A microtome's cutting arm hangs on a leaf spring held by this post. On each return stroke the post must move the leaf's hinge line back 0.1 mm, without play, so that the specimen misses the knife.

Datum: the base's top face, z = 0; x = 0 is the leaf's plane, x forward. M5 screws come up through the base at x = 10, y = ±11. The leaf, 38 mm wide, is clamped on the face x = 0 by M4 screws at y = ±11, z = 59.75. It must be free above z = 66, and its hinge line is at z = 71. Clamps for side leaves hang down to z = 65.6 at y = ±20 to ±32.

A rocker bar lies against y = 44, on M5 screws at x = 10, z = 36 and 48. A cam lifts it 0.4 mm at x = 210, 40 times a minute. Through the cut a spring holds it down on a stop. A stalled motor loads the hinge line with 235 N down and 115 N rearward. It works at -30 °C. We need 150 a year.

A 0.1 mm movement without play calls for a bending neck, not a pivot. The post is one piece of 6061-T6 aluminium, milled, tumbled and anodised, with two round-ended slots that leave a neck 2 mm thick.

The neck is at x = 10, z = 22, which is 49 mm below the hinge line and 200 mm behind the cam. The hinge line therefore moves 0.4 x 49/200 = 0.1 mm.

The slots' 3.2 mm end radius spreads the bend. I estimate 46 MPa at each stroke, from a moment of about 1,950 N·mm, so bending the neck takes only 1,950/200 = 10 N at the cam. In a stall the moment is 115 x 49 + 235 x 10 = 8,000 N·mm. If the neck took all of it, 6 x 8,000/(63 x 2²) = 190 MPa, below the alloy's 276 MPa yield.

The lower part is 63 mm wide, to reach the rocker. Above z = 53 it narrows to the leaf's 38 mm and clears the side clamps.

The model, in build123d:

```python
"""Hinge post. z = 0 is the base's underside, 13 mm below the brief's datum."""

import math
from build123d import *

CUT = Mode.SUBTRACT
UP = (0, 0, 1)
FORE = (1, 0, 0)
LEFT = (0, -1, 0)
SIDES = (-1, 1)
PITCH = {3: 0.5, 4: 0.7, 5: 0.8, 6: 1, 8: 1.25}  # ISO metric coarse


def sin(a):
    return math.sin(math.radians(a))


def cos(a):
    return math.cos(math.radians(a))


def toward(at, direction):
    """The place whose z points along direction."""
    return Plane(at, z_dir=direction).location


FLOOR = 13
FEED_HINGE = 84
SHORT_LEG = 36
ARM_HINGE = FEED_HINGE + SHORT_LEG
LEAF_FREE = 10
LEAF_GRIP = 12.5
LEAF_W = 38
LEAF_SCREW_Y = 11
LEAF_ROWS = [h + s * (LEAF_FREE + LEAF_GRIP) / 2 for h in (FEED_HINGE, ARM_HINGE) for s in SIDES]
POST_SCREWS = [(10, s * 11) for s in SIDES]
NECK, NECK_T, NOTCH = (10, 35), 2, 6.35  # the hinge post bends here to draw the block back 0.1 on the upstroke
ROCKER_Y = (44, 56)
ROCKER_SCREWS = (49, 61)


def rounded_line(corners, radii, closed=True):
    ends = []
    for before, p, after, r in zip(corners[-1:] + corners[:-1], corners, corners[1:] + corners[:1], radii):
        a, b = ((q - p).normalized() for q in (before, after))
        half = a.get_angle(b) / 2
        ends.append((p + a * r * cos(half) / sin(half), p + (a + b).normalized() * (r / sin(half) - r), p + b * r * cos(half) / sin(half)) if r else (p,))
    edges = [Edge.make_three_point_arc(*e) for e in ends if len(e) > 1]
    return Wire(edges + [Edge.make_line(e[-1], f[0]) for e, f in zip(ends, ends[1:] + ends[:closed]) if (e[-1] - f[0]).length > 1e-6])


def outline(points):
    """A face through (x, y) corners; a third number rounds that corner."""
    return Face(rounded_line([Vector(*p[:2]) for p in points], [sum(p[2:]) for p in points]))


def oblong(x0, x1, y0, y1, r=0):
    return [(x0, y0, r), (x1, y0, r), (x1, y1, r), (x0, y1, r)]


def centred(length, width, r=0, at=(0, 0)):
    return oblong(at[0] - length / 2, at[0] + length / 2, at[1] - width / 2, at[1] + width / 2, r)


def along_z(points, z0, z1):
    """An (x, y) outline extruded from z0 to z1; along_y takes (x, z), along_x takes (y, z)."""
    return Solid.extrude(Pos(0, 0, z0) * outline(points), (0, 0, z1 - z0))


def along_y(points, y0, y1):
    return Rot(90, 0, 0) * along_z(points, -y1, -y0)


def along_x(points, x0, x1):
    return Plane.YZ.location * along_z(points, x0, x1)


def rod(d, z0, z1):
    return Solid.make_cylinder(d / 2, z1 - z0, Plane.XY.offset(z0))


def holes(places, direction, d, depth):
    add([toward(p, direction) * rod(d, 0, depth) for p in places], mode=CUT)


def tapped(places, direction, size, depth):
    """Blind threads, with the tap drill three pitches deeper."""
    holes(places, direction, size, depth)
    holes(places, direction, size - PITCH[size], depth + 3 * PITCH[size])


def leaf_threads(*rows):
    tapped([(0, s * LEAF_SCREW_Y, LEAF_ROWS[k]) for k in rows for s in SIDES], FORE, 4, 10)


POST_FACE = [(-LEAF_W / 2, FLOOR), (ROCKER_Y[0], FLOOR), (ROCKER_Y[0], 66), (LEAF_W / 2, 66, 7), *((s * LEAF_W / 2, FEED_HINGE - LEAF_FREE / 2) for s in (1, -1))]

with BuildPart() as post:
    add(along_x(POST_FACE, 0, 2 * NECK[0]))
    add([along_y(centred(20, NOTCH, NOTCH / 2, (NECK[0] + s * (10 + NECK_T / 2), NECK[1])), -LEAF_W / 2, ROCKER_Y[0]) for s in SIDES], mode=CUT)
    leaf_threads(0)
    tapped([(*p, FLOOR) for p in POST_SCREWS], UP, 5, 12)
    tapped([(NECK[0], ROCKER_Y[0], z) for z in ROCKER_SCREWS], LEFT, 5, 15)

result = post.part
```
